A precision balance carries its load post on two parallel guides, 45 mm apart in height, so that it moves only up and down. Design the lower one; we need 3,000 a year.

Datum: midline x = 0, front hinge line y = 0, seat plane z = 0, guide above it. Strip hinges 7 mm wide and 0.2 mm thick are clamped to its underside by M3 x 5 screws with 0.5 mm washers, at x = ±31.5, y = 6 and x = ±18.5, y = 69. The rear hinge line is y = 75. Stay 1.5 mm inside both lines.

The aluminium frame's floor is at z = 6. Screw heads 5.6 mm wide hang from it to z = 3.6 at x = ±22, y = 24.5. Its feet, 8.6 mm wide, stand at x = ±41, y = 57.5.

A load over a pan corner gives 45.1 x 87.5 / 45 = 88 N along the guide and 83 N across. A leaning hand gives 1.4 times that. The rear end moves 0.1 mm. Dry, 15 to 35 °C.

The guide has to hold four hinge seats in one plane and stay stiff in that plane, within 6 mm of height. I cut it from flat 6061-T6 plate by laser, then drill and tap it in a jig. Aluminium grows with the frame as the room warms.

The plate is 4.76 mm thick. That leaves 1.24 mm under the frame's floor and takes the 4.3 mm of screw that passes washer and strip.

The shape is a horseshoe. Its 55 mm opening clears the hanging screw heads by 2.7 mm a side. Two arms 8.5 mm wide run to the front seats, and a bar 12 mm deep joins them to two ears for the rear seats. Behind the arms the outline tapers inward, which keeps it over 6 mm from the frame's feet.

Strength is no concern: the push across, 1.4 x 83 = 116 N, bends each arm most 29.5 mm from the front hinge line, with 58 x 29.5 / (4.76 x 8.8² / 6) = 28 MPa. Stiffness decides the widths.

The model, in FreeCAD:

```python
"""Lower guide. Here the front hinge line is at y = -81.5, not 0; x and z are as in the brief."""

import FreeCAD as App
import Part
from FreeCAD import Vector
from math import sin, tan

FLEX_FREE = 3
FLEX_PITCH = 12
GUIDE_T = 4.76
GUIDE_FRONT, GUIDE_REAR = (31.5, -81.5), (18.5, -6.5)  # middles of the guide flexures
LOAD_Y = 5
SHORT_ARM = 2
LONG_ARM = 60
PIVOT_Y = LOAD_Y - SHORT_ARM
COIL_Y = PIVOT_Y - LONG_ARM
SIDE_X = GUIDE_FRONT[0]


def outline(corners):
    """A face from corners (x, y, radius)."""
    points = [Vector(x, y, 0) for x, y, r in corners]
    arcs = []
    for i, corner in enumerate(points):
        r = corners[i][2]
        back = (points[i - 1] - corner).normalize()
        ahead = (points[(i + 1) % len(points)] - corner).normalize()
        half_angle = back.getAngle(ahead) / 2
        length = r / tan(half_angle)
        middle = corner + (back + ahead).normalize() * (r / sin(half_angle) - r)
        arcs.append((corner + back * length, middle, corner + ahead * length))
    edges = []
    for i, (start, middle, end) in enumerate(arcs):
        edges.append(Part.LineSegment(arcs[i - 1][2], start).toShape())
        edges.append(Part.Arc(start, middle, end).toShape())
    return Part.Face(Part.Wire(edges))


def both_sides(half):
    """The corners of a right half, followed by their mirror images."""
    return half + [(-x, y, r) for x, y, r in reversed(half)]


HALF_PITCH = FLEX_PITCH / 2


def guide_blank():
    """A horseshoe round the hanging screw heads, with its front hinges at SIDE_X and two ears for the rear ones."""
    front, rear, x, out = GUIDE_FRONT[1] + FLEX_FREE / 2, GUIDE_REAR[1] - FLEX_FREE / 2, GUIDE_REAR[0], SIDE_X + 4.5
    return outline(both_sides([
        (SIDE_X - 4, COIL_Y + 28, 27), (SIDE_X - 4, front, 1), (out, front, 1), (out, -36, 25),
        (x + 4.5, rear - 7, 6), (x + 4.5, rear, 1), (x - 4, rear, 1), (x - 4, rear - 9, 6)]))


def guide_holes():
    places = (SIDE_X, GUIDE_FRONT[1] + HALF_PITCH), (GUIDE_REAR[0], GUIDE_REAR[1] - HALF_PITCH)
    return [Part.makeCylinder(3 / 2, GUIDE_T, Vector(s * x, y, 0)) for x, y in places for s in (-1, 1)]


guide = guide_blank().extrude(Vector(0, 0, GUIDE_T))
guide = guide.cut(guide_holes())

result = guide
Part.show(result)
```
